The flange carries a gas head on the rim of a CVD furnace chamber and closes the chamber round it.

The rim has an opening of 134 × 324 mm, measures 178 × 370 mm outside and brings its own seal. Its M6 threads lie at 163 × 244 mm, centred on the opening. Through the flange passes the housing, a welded box of 2 mm stainless sheet, 127 × 316 mm outside, ending 6.5 mm above the rim's face.

Inside the housing, 177 mm below the rim's face, is the seat of the gas injector. It is finished before the housing is closed and cannot be reached afterwards. The flange must hold that seat parallel to the rim, because the gas outlets hang only 22.5 mm above the wafers.

The head weighs up to 25 kg. The chamber side sees hot spent gas. Make 100 a year.

The seat inside the housing is finished first, so the flange has to be trued to it after welding.

The flange is laser cut from 6 mm 304 plate to the rim's 178 × 370 mm. Its opening leaves 0.15 mm all round the housing for welding. Facing then takes 0.5 mm off the underside, parallel to the seat. A collar 1.85 mm wide is left round the housing, so the cutter never touches the walls. At 131 × 320 mm the collar drops into the rim's opening with 1.5 mm to spare at each side and 2 mm at each end.

Weight barely loads the plate: 245 N × 3.5 mm / (632 × 5.5² / 6) = 0.3 MPa along the two long sides. The 6 mm leaves metal for facing.

Four slots, 6.6 × 15 mm, take the M6 screws. They run lengthwise, so they do not restrict the collar's end play. Their chamfers widen them to 8.6 mm at the top, which leaves a 10 mm screw head only 0.7 mm to bear on at each side, so each screw needs a 12 mm washer.

CAD program (CadQuery, mm):

```python
"""Mounting flange. z = 0 is the collar's lower face; the rim's face lies at z = 0.5."""

import cadquery as cq

PLATE = 6
WELD_PLAY = 0.15
HALF_W = 63.5
HALF_L = 158
FLANGE_W = 178
FLANGE_L = 370
FLANGE_R = 3
MOUNT_SLOT, MOUNT_PITCH, MOUNT_CHAMFER = (15, 6.6), (163, 244), 1  # M6 into the chamber's rim
SKIM, FLANGE_COLLAR = 0.5, 2  # the injector's seat is faced before welding, the flange's underside after

inside_rim = cq.selectors.BoxSelector(
    (-FLANGE_W / 2 + FLANGE_R, -FLANGE_L / 2 + FLANGE_R, PLATE - 1),
    (FLANGE_W / 2 - FLANGE_R, FLANGE_L / 2 - FLANGE_R, PLATE + 1),
    boundingbox=True,
)

flange = (
    cq.Workplane("XY")
    .box(FLANGE_W, FLANGE_L, PLATE, centered=(True, True, False))
    .edges("|Z")
    .fillet(FLANGE_R)
    .faces(">Z")
    .workplane(origin=(0, 0, 0))
    .rarray(*MOUNT_PITCH, 2, 2)
    .slot2D(*MOUNT_SLOT, angle=90)
    .cutThruAll()
    .faces(">Z")
    .edges(inside_rim)
    .chamfer(MOUNT_CHAMFER)
    .faces(">Z")
    .workplane(origin=(0, 0, 0))
    .rect(2 * (HALF_W + WELD_PLAY), 2 * (HALF_L + WELD_PLAY))
    .cutThruAll()
)

skim = (
    cq.Workplane("XY")
    .rect(FLANGE_W, FLANGE_L)
    .rect(2 * (HALF_W + FLANGE_COLLAR), 2 * (HALF_L + FLANGE_COLLAR))
    .extrude(SKIM)
)

result = flange.cut(skim)
```
